A load cell in a soil probe needs a seat that passes its force into the housing.

Datum: the housing's shoulder, facing forward.
- Housing: 22 bore ahead of the shoulder, 18.5 behind it. An M4 set screw, 8 ahead of the shoulder, reaches 2.1 into the seat.
- Load cell: its rear face is 16 ahead of the shoulder. An M8 stud, 10 long, points back from it. Each end of the cell has two flats, 17 across.
- A 2.2 lead comes out of the stud's end. It has a moulded plug, 17.9 over its corners, which cannot be taken off.

Seat and cell are tightened outside the housing, and no tightening torque may pass through the cell's neck. Push is 500 N; pull is 1,000 N, all on the set screw. Sea water may get in. Twelve a year.

The plug is wider than any thread that suits the stud, so the seat cannot be threaded over the lead. I cut a slot 3 wide from the bore to the outside, all along, and the seat slips on sideways over the 2.2 lead. The M8 thread loses only a narrow strip.

It is a turned 316 plug, 21.9 across to slide in the 22 bore, and 16 long to fill the space between shoulder and cell. The rim beyond 18.5 carries the push.

Two 4.1 holes lie opposite each other at mid-length. A pin spanner holds the seat by them while an open spanner holds the cell's near end by its flats, so the neck stays free of torque. Afterwards, one of them takes the set screw. At 1,000 N, the screw bears with 1,000 / (4 × 2.1) = 119 MPa, which 316 stands.

CAD program (OpenSCAD, mm):

```openscad
// Cell seat. Slotted, so that it slips over the load cell's lead. Its two holes take a pin spanner, and then one of them the set screw.

$fn = 96;

SPIGOT_PLAY = 0.1;
PROBE_BORE = 22;
CELL_SEAT_L = 16;
CELL_SCREW_ANGLE = 270;
SPANNER_HOLE = 4.1;
SPANNER_DEEP = 4;
LEAD_SLOT = 3;
SEAT_BORE = 8;
CHAMFER = 0.4;
eps = 0.01;

r = (PROBE_BORE - SPIGOT_PLAY) / 2;

module body() {
    rotate_extrude()
        polygon([
            [SEAT_BORE / 2, 0],
            [r - CHAMFER, 0],
            [r, CHAMFER],
            [r, CELL_SEAT_L - CHAMFER],
            [r - CHAMFER, CELL_SEAT_L],
            [SEAT_BORE / 2, CELL_SEAT_L]
        ]);
}

module spanner_holes() {
    for (k = [0, 1])
        rotate([0, 0, CELL_SCREW_ANGLE + 180 * k])
            translate([r - SPANNER_DEEP, 0, CELL_SEAT_L / 2])
                rotate([0, 90, 0])
                    cylinder(d = SPANNER_HOLE, h = SPANNER_DEEP + eps);
}

module lead_slot() {
    translate([0, -LEAD_SLOT / 2, -eps])
        cube([PROBE_BORE, LEAD_SLOT, CELL_SEAT_L + 2 * eps]);
}

difference() {
    body();
    spanner_holes();
    lead_slot();
}
```
